Grease for a shaft seal's bearings goes in through a standard M6 grease nipple, whose thread is 5.5 mm long, but the port in the housing is G1/4, threaded 13 mm deep below an 18 mm spot face, which is 1 mm deep. This part joins the two and seals on a copper washer, 13.5 x 17 x 1.5 mm. It must also hold a screwed cap, threaded M14 x 1, that covers the nipple and seats on a flat face. It sees the pressure of a hand grease gun, in a plant that is washed down. 200 a year.

Everything here suits hexagon bar in a lathe: 304, 17 mm across flats, threaded at both ends with no milling. The flats match the 17 mm washer, so it is covered all round. The hexagon is 4.5 mm high, enough for a spanner, and its outer face is the cap's seat.

On it stands a boss 5 mm high with the M14 x 1 thread. A relief 1.5 mm wide at its foot lets the cap screw down to the face. The G1/4 stud has a relief too, so the hexagon pulls up tight on the washer. The stud is 10 mm long, and the 1 mm chamfer on its end is deeper than the thread, which is 0.86 mm. The prism that shapes the flats therefore reaches past both ends of the part: if it went only as far down as the boss goes up, 9.5 mm, it would cut 0.5 mm off the stud and leave just 0.5 mm of the chamfer.

The 5 mm bore runs right through and is also the core of the M6 thread. That thread is 8 mm deep, so the nipple seats before it runs out of thread.

The part in CadQuery (millimetres):

```python
"""Grease adapter."""

from math import cos, radians
import cadquery as cq

EDGE, BREAK = 1, 0.5  # chamfers
PITCH = {4: 0.7, 5: 0.8, 6: 1, 8: 1.25, 10: 1.5}
G14 = 13.16
STUD_L, RELIEF_W, RELIEF_H = 10, 2.15, 0.9
ADAPTER_AF, ADAPTER_HEX, ADAPTER_BOSS, ADAPTER_TAP = 17, 4.5, 5, 8
CAP_THREAD = 14
CAP_RELIEF = 1.5
CAP_RELIEF_D = 12.6

corners, top = ADAPTER_AF / cos(radians(30)), ADAPTER_HEX + ADAPTER_BOSS
bore = 6 - PITCH[6]
neck = G14 - 2 * RELIEF_H

# Half section about z
profile = [
    (bore / 2, -STUD_L),
    (G14 / 2 - EDGE, -STUD_L),
    (G14 / 2, -STUD_L + EDGE),
    (G14 / 2, -RELIEF_W),
    (neck / 2, -RELIEF_W),
    (neck / 2, 0),
    (corners / 2 - BREAK, 0),
    (corners / 2, BREAK),
    (corners / 2, ADAPTER_HEX - EDGE),
    (corners / 2 - EDGE, ADAPTER_HEX),
    (CAP_RELIEF_D / 2, ADAPTER_HEX),
    (CAP_RELIEF_D / 2, ADAPTER_HEX + CAP_RELIEF),
    (CAP_THREAD / 2, ADAPTER_HEX + CAP_RELIEF),
    (CAP_THREAD / 2, top - BREAK),
    (CAP_THREAD / 2 - BREAK, top),
    (bore / 2, top),
]

# Reaches past the boss and the stud, so that it cuts only the flats
hexagon = cq.Workplane("XY").polygon(6, corners).extrude(top + STUD_L, both=True)

adapter = (
    cq.Workplane("XZ")
    .polyline(profile)
    .close()
    .revolve(360, (0, 0), (0, 1))
    .intersect(hexagon)
    .faces(">Z")
    .workplane(origin=(0, 0, top))
    .hole(6, ADAPTER_TAP)
)

result = adapter
```
